Design the outer body of an SFF-8654 cable plug. Datum: stop face, card's middle; mm, plus is forward or up.

Receptacle: nose 22.85 x 5.1, underside -2.57, reaching +5.4; key 9.9 wide, top +3.73; side ribs 2.0 high, 24.45 across, to +3.4.

Inside: card 22.4 x 1.0, from -7 to +10.45, narrowed to 21 behind -2.9, edge notches of radius 0.6 at -1; polypropylene core 22.6 x 3.35, from -3.7 out through the rear, with side lugs 23.8 across.

A 0.22 steel latch drops in 0.8 behind home, then slides forward. Plate 7.0 wide; wings 8.6 wide, underside +1.49, from +3.2 to +3.9; ears 7.0 wide, top +3.73, from -0.9 to -0.2, moving 1.0 down; heel at 0, underside +1.49, to be locked; pad 5.4 wide, back to -7.8. Its two skirts, 9.5 across, push forward at +3.2 with 25 N on 0.45 mm² each.

0 to 70 °C; 50,000 yearly.

The skirts set the material: 25 / 0.45 = 56 MPa on a small wall, warm. I use PA6-GF30, V0, moulded straight over card and core, so nothing has to be screwed or glued.

The rear is 25.95 wide and runs 10 back, which leaves about 1.7 beside the core. The thinnest wall over the core is 0.75, at the label recess.

A channel 7.2 wide takes the latch plate, with 0.89 of nylon between it and the card. Grooves hold the wings, and their roofs rise 2 degrees forward so that a mould slide can leave. Openings behind the grooves and ear slots let the latch drop in before it slides home. A 0.3 step behind the heel then locks it.

Two cheeks, 2.05 wide, flank the pad. Their front ends form the ledges over the ears, up to 0.8 thick behind a rounded front edge. Notches at +3.4 let the mould locate the card's edges, and pin holes remain where it holds card and core.

The part in CadQuery (millimetres):

```python
"""SlimSAS body."""

from math import radians, tan
import cadquery as cq

CARD_WIDTH = 22.4
CARD_NECK, SHOULDER, NOTCH, NOTCH_AT = 21, 4.1, 0.6, 6
GRIP = 3
PREMOULD_WIDTH, PREMOULD_REACH, PREMOULD_ROUND, LUG_SPAN, LUG = 22.6, 3.3, 0.6, 23.8, 1.8
DRAFT = 1
ROOF_DRAFT = 2
CORNER = 0.45
EDGE = 0.3
PIN, PIN_X, PIN_IN = 1.1, 10.2, 3.2
RECESS, RECESS_IN, RECESS_DEPTH, MARK, MARK_IN = (9.6, 5), 4.4, 0.15, 0.8, 0.9
NOSE_WIDTH, NOSE_HEIGHT, KEY_WIDTH, RIB_HEIGHT, RIB_WIDTH = 22.85, 5.1, 9.9, 0.8, 2  # SFF-8654
RIB_LENGTH, LOCATOR = 3.4, 1.2
NOSE_PIN_Y = 2
WELL, GUARD = 5.8, 2.05
PLAY, KEY_LEAD, HEEL_PAD, STEP = 0.1, 0.4, 0.4, 0.3
STRIP, BEND = 0.22, 0.9
RADIUS, OUTSIDE = BEND + STRIP / 2, BEND + STRIP
ARM = 9.6
RAMP = 60
HOME = 0.8
PUNCH_ROUND = 0.15
TAB_BASE = 1.5
SKIRT_BACK = 0.9
WING = 0.8

# The origin is the middle of the card at the stop face; +y is the way in, +z the latch side.
card, edge = 1.0, 10.45  # card of SFF-8654
width, under, front, key, tab_y = 25.95, 2.57, 5.4, 3.73, 1.7  # body and latch of SFF-8654
rear, top, stub, premould, deck, pad_top, guard = -10, 3.3, 1.5, 3.35, 2.5, 6.2, 4.55
well_end, bed, sole, wing, stop, plate_width = -8.8, 1.39, 1.49, 3.9, 2.5, 7

# The premould ends in a stub behind the body
butt, card_end = rear - stub, rear + GRIP
# The latch: its widths, the height of its floor, then its stations from the front back
half = plate_width / 2
skirt_root, wing_tip = half + PUNCH_ROUND, half + WING
floor = sole - PLAY
wing_back, post, shoulder = wing - HOME + PLAY, tab_y + TAB_BASE, tab_y - SKIRT_BACK
pocket = shoulder - HOME - PLAY
ear_back = pocket - HOME
knee = ear_back - STRIP - RADIUS * tan(radians(RAMP / 2))
tail = tab_y - ARM


def block(width, back, front, low, high, x=0):
    """A box between two y and two z."""
    return cq.Workplane(origin=(x, back, low)).box(
        width, front - back, high - low, centered=(True, False, False)
    )


def drafted(width, back, front, down, up, rounded=False, lead=0, edge_round=0):
    """A block with draft both ways from the parting plane; lead chamfers its front corners."""
    plan = cq.Sketch().rect(width, front - back)
    if lead:
        plan = plan.vertices(">Y").chamfer(lead).reset()
    if rounded:
        plan = plan.vertices().fillet(CORNER).reset()

    def drafted_half(height):
        solid = (
            cq.Workplane(origin=(0, (back + front) / 2, 0))
            .placeSketch(plan)
            .extrude(height, taper=DRAFT)
        )
        if rounded:
            solid = solid.faces(">Z").edges().fillet(EDGE)
        if edge_round:
            solid = solid.faces(">Z").edges("<X or >X").fillet(edge_round)
        return solid

    return drafted_half(up).union(drafted_half(down).mirror("XY"))


def tunnel(width, back, front, low, high):
    """A block whose roof rises toward the front, where the mould's slide leaves."""
    rise = (front - back) * tan(radians(ROOF_DRAFT))
    return (
        cq.Workplane("YZ")
        .polyline([(back, low), (front, low), (front, high + rise), (back, high)])
        .close()
        .extrude(width / 2, both=True)
    )


def seated_card():
    shoulder_y = card_end + SHOULDER
    notches = (
        cq.Workplane(origin=(0, card_end + NOTCH_AT, -card / 2))
        .rarray(CARD_WIDTH, 1, 2, 1)
        .circle(NOTCH)
        .extrude(card)
    )
    return (
        block(CARD_WIDTH, shoulder_y, edge, -card / 2, card / 2)
        .union(block(CARD_NECK, card_end, shoulder_y, -card / 2, card / 2))
        .edges("|Z")
        .filter(lambda e: abs(e.Center().x) < CARD_NECK / 2 + 0.1)
        .fillet(0.5)
        .cut(notches)  # keys the card into the body
    )


def premould_form():
    form = drafted(
        PREMOULD_WIDTH, butt, card_end + PREMOULD_REACH, premould / 2, premould / 2,
        edge_round=PREMOULD_ROUND,
    )
    # lugs key it into the body
    return form.union(drafted(LUG_SPAN, card_end - LUG / 2, card_end + LUG / 2, LUG / 2, LUG / 2))


def guards():
    """The block from which the well leaves a cheek on each side of the thumb pad."""
    back, base = tail + 0.4, top - EDGE
    return (
        cq.Workplane(origin=(0, (back + pocket) / 2, base))
        .rect(WELL + 2 * GUARD, pocket - back)
        .extrude(guard - base, taper=2 * DRAFT)
        .faces(">Z")
        .edges()
        .fillet(CORNER)
    )


def latch_room():
    plate, wings, high = 2 * (half + PLAY), 2 * (wing_tip + PLAY), pad_top
    skirts = 2 * (skirt_root + OUTSIDE + 2 * PLAY)
    return (
        block(WELL, well_end, pocket, deck, high)
        .union(block(plate, pocket, front + 1, bed, high))
        .union(block(skirts, pocket, post, bed, high))  # its front wall takes the pull of the skirts
        .union(tunnel(wings, wing_back, front + 1, floor, sole + STRIP))  # grooves for the wings
        .union(tunnel(plate, ear_back, pocket, stop, key))  # stops the ears above and below
        .union(block(wings, wing_back - HOME - PLAY, wing_back, floor, high))  # lets the wings in
        .union(block(plate, ear_back - HOME - PLAY, ear_back, stop, high))  # lets the ears in
    )


body = drafted(width, rear, 0, under, top, rounded=True)
body = body.union(drafted(NOSE_WIDTH, -2, front, under, NOSE_HEIGHT - under, rounded=True))
# anti-rotation ribs
body = body.union(
    drafted(NOSE_WIDTH + 2 * RIB_HEIGHT, -1, RIB_LENGTH, RIB_WIDTH / 2, RIB_WIDTH / 2, lead=RIB_HEIGHT - 0.1)
)

# latch key
latch_key = (
    cq.Workplane(origin=(0, (knee + front - EDGE) / 2, floor))
    .rect(KEY_WIDTH, front - EDGE - knee)
    .extrude(key - floor, taper=DRAFT)
    .faces(">Z")
    .edges(">Y")
    .chamfer(KEY_LEAD)  # leads the shroud on
)
body = body.union(latch_key)

for side in (1, -1):  # notches where the mould locates the card's edges
    body = body.cut(
        block(2, RIB_LENGTH, RIB_LENGTH + LOCATOR, -under, top, side * (CARD_WIDTH / 2 + 1))
    )
body = body.cut(block(width, RIB_LENGTH, front, -card / 2, card / 2))

# label recess and ejector mark
recess = (
    cq.Workplane(origin=(0, rear + RECESS_IN, -under))
    .box(*RECESS, RECESS_DEPTH, centered=(True, True, False))
    .edges("|Z")
    .fillet(0.6)
)
mark = cq.Workplane(origin=(0, rear + MARK_IN, -under)).circle(MARK / 2).extrude(RECESS_DEPTH)
body = body.cut(recess).cut(mark)

# pins that hold the card down, outside its pairs of tracks
card_pins = (
    cq.Workplane(origin=(0, NOSE_PIN_Y, card / 2))
    .rarray(2 * PIN_X, 1, 2, 1)
    .circle(PIN / 2)
    .extrude(top)
)
body = body.cut(card_pins)

# the guards, the latch's room, the holes of the pins that hold the premould, and the inserts' room
premould_pins = (
    cq.Workplane(origin=(0, rear + PIN_IN, -premould / 2))
    .rarray(2 * PIN_X, 1, 2, 1)
    .circle(PIN / 2)
    .extrude(-under)
)
body = body.union(guards()).cut(latch_room()).cut(premould_pins)
body = body.cut(seated_card()).cut(premould_form())

# carries the heel, and leaves the foot room to bow
body = body.union(block(WELL, pocket, pocket + HEEL_PAD, floor, sole))
# the step that locks the heel
body = body.cut(block(WELL, ear_back - PLAY, pocket, sole + STEP, key))

result = body
```
